The top of an underwater vehicle's bow needs a closing panel from which four lamps hang. Datum: x aft from the bow, y to starboard.

Its ends meet the side plates at y ±555, with M8 screws at x 90 and 140. Its front edge, at x 10, meets a cross panel with M8 screws at y -260, 0 and 260. All these enter the edges at half thickness. It rests on a bulkhead that spans x 150 to 175; foam begins just behind. There are 25 mm of height.

The lamps' clamps bear from below, centred at x 72 and y ±355 and ±465. Each has two M6 threads, 28 mm apart athwart. The inner lamps are turned 10° inboard, the outer ones 15° outboard. Each weighs about 1 kg. Rubbing strips lie flat on top from |y| 215 to 345. Ten a year, for seawater.

The loads are small and the panel sits high up, where weight is least welcome. Polypropylene floats and doesn't corrode. I rout it from 25 mm sheet, which fills the height and leaves room for M8 screws in the edges.

It is a plain rectangle, 165 x 1,110 mm, from the cross panel to the bulkhead's rear face.

The plastic won't hold a thread for long, so the seven edge screws run into barrel nuts. Each has a 9 mm hole, 44 mm deep, that crosses a 16.25 mm hole set 28 mm in from the edge.

The lamps' eight screws come from above, in pairs turned with each lamp. Their washers lie in 13 mm counterbores, 10 mm deep, so the heads stay below the surface. That is needed for the inner lamps, as the rubbing strips reach over one screw of each. The strips must come off before those two lamps do.

The part in build123d (millimetres):

```python
"""Top plate."""

from collections import namedtuple
from math import acos, cos, radians, sin, tan
from build123d import *

UP = (0, 0, 1)
DOWN = (0, 0, -1)
STANDING = (Align.CENTER, Align.CENTER, Align.MIN)
SIDES = (-1, 1)  # port, starboard
CLEARANCE = {3: 3.4, 4: 4.5, 5: 5.5, 6: 6.6, 8: 9, 10: 11, 12: 13.5}
WASHER, WIDE_WASHER = {6: (12, 1.6), 8: (16, 1.6), 10: (20, 2)}, (24, 2)  # diameter and thickness of the captive washers that bear on plastics


def on_z(z, spots):
    return [(x, y, z) for x, y in spots]


def facing(point, way):
    return Plane(point, z_dir=way).location


def face_through(bends):
    """The face whose edge runs straight from bend to bend; a bend is (start, middle of its arc or None, end)."""
    edges = []
    for (start, middle, end), (following, _, _) in zip(bends, bends[1:] + bends[:1]):
        if (end - start).length > 1e-6:
            edges.append(Edge.make_three_point_arc(start, middle, end) if middle is not None else Edge.make_line(start, end))
        if (following - end).length > 1e-6:
            edges.append(Edge.make_line(end, following))
    return Face(Wire(edges))


def bend_at(before, corner, after):
    """A corner (x, y, size): a positive size is a radius, a negative one a chamfer."""
    at, size = Vector(*corner[:2]), corner[2] if len(corner) > 2 else 0
    if not size:
        return at, None, at
    back, on = (Vector(*before[:2]) - at).normalized(), (Vector(*after[:2]) - at).normalized()
    if size < 0:
        return at - back * size, None, at - on * size
    half = acos(back.dot(on)) / 2
    return at + back * (size / tan(half)), at + (back + on).normalized() * (size / sin(half) - size), at + on * (size / tan(half))


def outline(*corners):
    return face_through([bend_at(corners[k - 1], corner, corners[(k + 1) % len(corners)]) for k, corner in enumerate(corners)])


def window(x0, y0, x1, y1, r=0):
    return outline((x0, y0, r), (x1, y0, r), (x1, y1, r), (x0, y1, r))


def upward(sketch, z0, z1, mode=Mode.ADD):
    extrude(Pos(0, 0, z0) * sketch, amount=z1 - z0, dir=UP, mode=mode)


def holes(d, depth, way, mouths):
    with Locations(*[facing(mouth, way) for mouth in mouths]):
        Cylinder(d / 2, depth, align=STANDING, mode=Mode.SUBTRACT)


def washer_holes(size, depth, way, mouths, sunk, wide=False):
    """Under a wide washer the screw has 1.5 of play each way, so that the plastic can grow on the metal."""
    holes(size + 3 if wide else CLEARANCE[size], depth, way, mouths)
    holes(WIDE_WASHER[0] + 4 if wide else WASHER[size][0] + 1, sunk, way, mouths)


PLATE = 25
HALF_WIDTH = 555
HEIGHT = 1190
BOW_X = 10
TOP_Z = HEIGHT - PLATE
BOW_BULKHEAD_X = 150
SUNK, DEEP_SUNK = 10, 12  # counterbores in the panels, for M6 and M8, and for M10
BARREL_HOLE_D = 16.25
BARREL_NUT_IN = 28
EDGE_HOLE_DEPTH = 44
TOP_SCREW_X = [90, 140]
FASCIA_SCREW_Y = [-260, 0, 260]
Clamp = namedtuple("Clamp", "bore wall thick neck foot screw thread pitch pinch")


def foot_screws(plane, clamp, height):
    """Where the screws enter the foot of a clamp whose ring lies on that plane."""
    return [plane.from_local_coords((side * clamp.pitch / 2, -height, 0)) for side in SIDES]


def in_plan(points):
    return [(point.X, point.Y) for point in points]


LAMP_CLAMP, LAMP_HEIGHT = Clamp(bore=70, wall=6, thick=20, neck=42, foot=42, screw=6, thread=16, pitch=28, pinch=5), 57
BOW_LAMP_PLANES = [Plane((72, side * y, TOP_Z - LAMP_HEIGHT), x_dir=(sin(radians(side * splay)), cos(radians(splay)), 0), z_dir=(-cos(radians(splay)), sin(radians(side * splay)), 0))
                   for side in SIDES for y, splay in ((355, -10), (465, 15))]


def side_joints(places, swap=False):
    """Barrel-nut joints (point on the edge, way in) along both edges that meet the side plates."""
    joints = [((place, side * HALF_WIDTH), (0, -side)) for side in SIDES for place in places]
    return [(point[::-1], way[::-1]) for point, way in joints] if swap else joints


TOP_JOINTS, TOP_FASCIA_JOINTS = side_joints(TOP_SCREW_X), [((BOW_X, y), (1, 0)) for y in FASCIA_SCREW_Y]
BOW_LAMP_SCREWS = in_plan(point for plane in BOW_LAMP_PLANES for point in foot_screws(plane, LAMP_CLAMP, LAMP_HEIGHT))


def barrel_nut_at(joint):
    (x, y), (dx, dy) = joint
    return x + BARREL_NUT_IN * dx, y + BARREL_NUT_IN * dy


def joint_holes(joints):
    holes(BARREL_HOLE_D, PLATE, UP, on_z(0, map(barrel_nut_at, joints)))
    for way in sorted({way for _, way in joints}):
        holes(CLEARANCE[8], EDGE_HOLE_DEPTH, (*way, 0), on_z(PLATE / 2, [point for point, other in joints if other == way]))


def panel_screws(size, spots, from_top=True, wide=False):
    washer_holes(size, PLATE, DOWN if from_top else UP, on_z(PLATE * from_top, spots), DEEP_SUNK if size == 10 else SUNK, wide)


with BuildPart() as plate:
    upward(window(BOW_X, -HALF_WIDTH, BOW_BULKHEAD_X + PLATE, HALF_WIDTH), 0, PLATE)
    panel_screws(6, BOW_LAMP_SCREWS)
    joint_holes(TOP_JOINTS + TOP_FASCIA_JOINTS)

result = plate.part
```
